- Job: guide two gripper jaws and hold the levers that drive them. Datum: centre of the rear joint face; x across, to the left as seen from the rear; y ahead; z up through the thickness.
- Jaws, sliding along x: keel 7.16 wide from y 6.4; rails 1.46 thick and 11.6 over both at y 10.7; front body 9.1 wide. They are ground to fit; 7.35 mm of rail is engaged when open.
- Levers 3.7 thick on 2 x 12 pins at x ±5.1, y 4.3; 5 mm rod on the centreline.
- Rear: cover flange 12.76 x 1.3; M2 screws at (8, -4.8) and (-8, 4.8), tips at y 2.9; 2 mm dowel at (8, 4.8).
- Broad faces: M2.5 threads at x ±8, y 4.8; in the upper face also a stop pin, 2 long and 1.5 over its knurl, at x 0, y 10.7. It reaches into the groove and keeps each jaw on its own side.
- Narrow sides: 3 mm switches at x ±13.3, z ±1.75, backed by 3.6 x 5.4 x 2 pads; holders on M1.6 screws at y 4.8, z ±5.6.
- Per jaw, 30 N along x or 1 N m sideways, 12.1 mm ahead of the rails.
- Under 17 thick, light, greased, clean. 1,000 yearly.

Sliding wear and low mass decide the material: 7075-T6, milled on all six sides and hard anodised. In steel the same 2,200 mm³ would weigh 11 g more.

The guide is a 7.2 mm way that opens to 9.4 mm in front, with 1.5 mm grooves between. The front lip is 1.65 mm thick and overlaps each rail by 1.1 mm. The 1 N m load puts about 100 N on one lip, or 12 MPa over 7.35 mm of rail.

A 3.8 mm pocket takes the levers, with a funnel at its mouth to lead them in. A 6.8 mm rod way leaves room to hold a lever while it is pinned. The pin holes are tight in the lower cheek, end on a step, and are 2.03 mm in the upper cheek for retaining compound.

Ribs on the narrow sides carry the switch troughs and pad pockets. The holder and body screw drillings break into the M2.5 holes; the screws themselves stay clear.

CAD program (CadQuery, mm):

```python
"""Guide head. x and z are the brief's, but y runs the other way: ahead, toward the fingers, is -y."""

from math import radians, tan
import cadquery as cq

SIDES = (1, -1)
EDGE = 0.2
LEAD_IN = 0.3
REAM_STOCK = 0.1
RAMP = 30  # slope of the funnel that leads the levers into their pocket
MOUNT_X = 8
BODY_SCREW_Z = 4.8
BODY_SCREWS = [(MOUNT_X, -BODY_SCREW_Z), (-MOUNT_X, BODY_SCREW_Z)]
DOWEL_AT = (MOUNT_X, BODY_SCREW_Z)  # clocks the head on the housing
DOWEL_D = 2
DOWEL_REAMED, DOWEL_DRILLED = 2.2, 2.8
HEAD_W, HEAD_T, HEAD_L = 22.5, 15, 13.1
NOSE_W, NOSE_T, NOSE_FROM = 22.1, 14.5, 7.4
HEAD_CORNER = 0.25
SIDE_MOUNT_Y = -4.8
# Threads: d, pitch, length, drilled
SIDE_THREAD = (2.5, 0.45, 3.7, 4.4)
BODY_THREAD = (2, 0.4, 3.5, 4.1)  # the screw's tip stays 0.65 short of the side mount
GUIDE_W, GUIDE_FLOOR = 9.4, -6.3
KEEL_WAY_W = 7.2  # the guide's narrow part behind the grooves
GROOVE_Y, GROOVE_W, GROOVE_SPAN = -10.7, 1.5, 11.8
PIVOT_X, PIVOT_Y, PIVOT_TOP = 5.1, -4.3, 7
PIVOT_D, PIVOT_L = 2, 12  # a stock p6 dowel, length
PIVOT_SLIP_D = 2.03  # in the upper cheek, where retaining compound on the pin's last 3 mm fills the gap
KNOCK_OUT_D = 1.6  # under each pivot pin; the step to it is the pin's stop
DIMPLE_D, DIMPLE_Y, DIMPLE_ANGLE = 2.6, -4.5, 90
STOP_D = 1.4
STOP_SINK_D = 2.1
STOP_L = 2
ROD_WAY_D = 6.8  # leaves room to hold a lever by its flat faces while it is pinned
POCKET_L, POCKET_W, POCKET_R = 17.2, 3.8, 1.3  # for the levers
FUNNEL_DEPTH = 1.8  # the pocket's lead-in, which ends below the cover's seat
SENSOR_D, SENSOR_X, SENSOR_Z = 3, 13.3, 1.75
SENSOR_SLACK = 0.1  # between a switch and the rib, so that the holder always stands on its feet
PAD_L, PAD_W, PAD_T, PAD_R = 3.6, 5.4, 2, 1.1
PAD_SQUEEZE, PAD_ROOM = 0.5, 0.2  # under a switch, and all round it to bulge into
PAD_X, PAD_Y = SENSOR_X - SENSOR_D / 2 + PAD_SQUEEZE - PAD_T, GUIDE_FLOOR / 2
RIB_X, RIB_W = 13, 7
HOLDER_SCREW_Y, HOLDER_SCREW_Z = -4.8, 5.6
HOLDER_THREAD = (1.6, 0.35, 2.4, 3.1)
FLANGE_D = 12.8
FLANGE_T = 1.3
FLANGE_SEAT = FLANGE_T + 0.02  # the body screws close housing on head, not on the flange


def section_at(y):
    """The x-z plane at y; it extrudes toward the fingers."""
    return cq.Workplane("XZ", origin=(0, y, 0))


def flank(side, x, y):
    """A plane that looks out of the given side, with its own x along y."""
    return cq.Workplane(cq.Plane((side * x, y, 0), (0, 1, 0), (side, 0, 0)))


def rounded(length, width, radius):
    return cq.Sketch().rect(length, width).vertices().fillet(radius)


def sink(d, angle=90, down=0):
    """A countersink or drill point."""
    height = d / 2 / tan(radians(angle / 2))
    return cq.Workplane(obj=cq.Solid.makeCone(d / 2, 0, height, (0, 0, -down), (0, 0, -1)))


def ramp(wide, narrow, angle):
    """A lead-in, at an angle to the bore."""
    height = (wide - narrow) / 2 / tan(radians(angle))
    return cq.Workplane(obj=cq.Solid.makeCone(wide / 2, narrow / 2, height, (0, 0, 0), (0, 0, -1)))


def drill(d, depth, point=180):
    """A blind hole."""
    tool = cq.Workplane("XY").circle(d / 2).extrude(-depth)
    if point < 180:
        tool = tool.union(sink(d, point, depth))
    return tool


def tap(d, pitch, length, drilled, point=140):
    """A tapped hole."""
    return drill(d - pitch, drilled, point).union(drill(d, length))


def bore(body, way, points, *tools):
    """Cuts the tools into the body at places on a face that looks the given way."""
    for point in points:
        place = cq.Location(cq.Plane(point, normal=way))
        for tool in tools:
            body = body.cut(cq.Workplane(obj=tool.val().moved(place)))
    return body


head = cq.Workplane("XY")
for width, height, y, length in ((HEAD_W, HEAD_T, 0, NOSE_FROM), (NOSE_W, NOSE_T, -NOSE_FROM, HEAD_L - NOSE_FROM)):
    outline = section_at(y).rect(width, height).extrude(length).edges("|Y").chamfer(HEAD_CORNER)
    head = outline if y == 0 else head.union(outline)
head = head.faces("<Y").edges().chamfer(EDGE)

# Ribs with the sensors' troughs
troughs = (
    section_at(0)
    .rarray(2 * (SENSOR_X - SENSOR_SLACK), 2 * SENSOR_Z, 2, 2)
    .circle(SENSOR_D / 2)
    .extrude(-GUIDE_FLOOR)
)
head = head.union(section_at(0).rect(2 * RIB_X, RIB_W).extrude(-GUIDE_FLOOR).cut(troughs))

# Flat guide
groove_front, groove_back = GROOVE_Y - GROOVE_W / 2, GROOVE_Y + GROOVE_W / 2
half = [
    (GUIDE_FLOOR, KEEL_WAY_W / 2),
    (groove_back + LEAD_IN, KEEL_WAY_W / 2),
    (groove_back, KEEL_WAY_W / 2 + LEAD_IN),
    (groove_back, GROOVE_SPAN / 2),
    (groove_front, GROOVE_SPAN / 2),
    (groove_front, GUIDE_W / 2),
    (GROOVE_Y - HEAD_L, GUIDE_W / 2),
]
head = head.cut(
    cq.Workplane("YZ")
    .polyline(half + [(y, -z) for y, z in reversed(half)])
    .close()
    .extrude(RIB_X, both=True)
)

# Lead-ins of the grooves, and pockets for the switch pads
for side in SIDES:
    head = head.cut(
        flank(side, NOSE_W / 2 - LEAD_IN, GROOVE_Y)
        .rect(GROOVE_W, GROOVE_SPAN)
        .workplane(offset=LEAD_IN)
        .rect(GROOVE_W + 2 * LEAD_IN, GROOVE_SPAN + 2 * LEAD_IN)
        .loft()
    )
    head = head.cut(
        flank(side, PAD_X, PAD_Y)
        .placeSketch(rounded(PAD_L + 2 * PAD_ROOM, PAD_W + 2 * PAD_ROOM, PAD_R + PAD_ROOM))
        .extrude(RIB_X - PAD_X)
    )

# Room for the levers, the rod and the cover's flange
head = head.cut(section_at(0).placeSketch(rounded(POCKET_L, POCKET_W, POCKET_R)).extrude(-GUIDE_FLOOR))
head = head.cut(section_at(0).circle(ROD_WAY_D / 2).extrude(-GUIDE_FLOOR))
flare = FUNNEL_DEPTH * tan(radians(RAMP))
head = head.cut(
    section_at(0)
    .placeSketch(rounded(POCKET_L + 2 * flare, POCKET_W + 2 * flare, POCKET_R + flare))
    .extrude(FUNNEL_DEPTH + LEAD_IN, taper=RAMP)
)
head = bore(head, (0, 1, 0), [(0, 0, 0)], drill(FLANGE_D, FLANGE_SEAT), ramp(FLANGE_D + 2 * EDGE, FLANGE_D, 45))

head = bore(head, (0, 1, 0), [(x, 0, z) for x, z in BODY_SCREWS], tap(*BODY_THREAD))
head = bore(
    head,
    (0, 1, 0),
    [(DOWEL_AT[0], 0, DOWEL_AT[1])],
    drill(DOWEL_D, DOWEL_REAMED),
    drill(DOWEL_D - REAM_STOCK, DOWEL_DRILLED, 140),
    sink(DOWEL_D + 2 * EDGE),
)
head = bore(
    head,
    (0, 0, 1),
    [(side * PIVOT_X, PIVOT_Y, HEAD_T / 2) for side in SIDES],
    drill(KNOCK_OUT_D, HEAD_T),
    drill(PIVOT_D, HEAD_T / 2 - PIVOT_TOP + PIVOT_L),
    drill(PIVOT_SLIP_D, HEAD_T / 2),
)
head = bore(
    head,
    (0, 0, 1),
    [(side * PIVOT_X, DIMPLE_Y, HEAD_T / 2) for side in SIDES],
    sink(DIMPLE_D, DIMPLE_ANGLE),
)
for side in SIDES:
    head = bore(
        head,
        (0, 0, side),
        [(x, SIDE_MOUNT_Y, side * HEAD_T / 2) for x in (MOUNT_X, -MOUNT_X)],
        tap(*SIDE_THREAD),
    )
    head = bore(
        head,
        (side, 0, 0),
        [(side * HEAD_W / 2, HOLDER_SCREW_Y, z) for z in (HOLDER_SCREW_Z, -HOLDER_SCREW_Z)],
        tap(*HOLDER_THREAD),
    )
head = bore(head, (0, 0, 1), [(0, GROOVE_Y, NOSE_T / 2)], drill(STOP_D, STOP_L), sink(STOP_SINK_D))

result = head
```
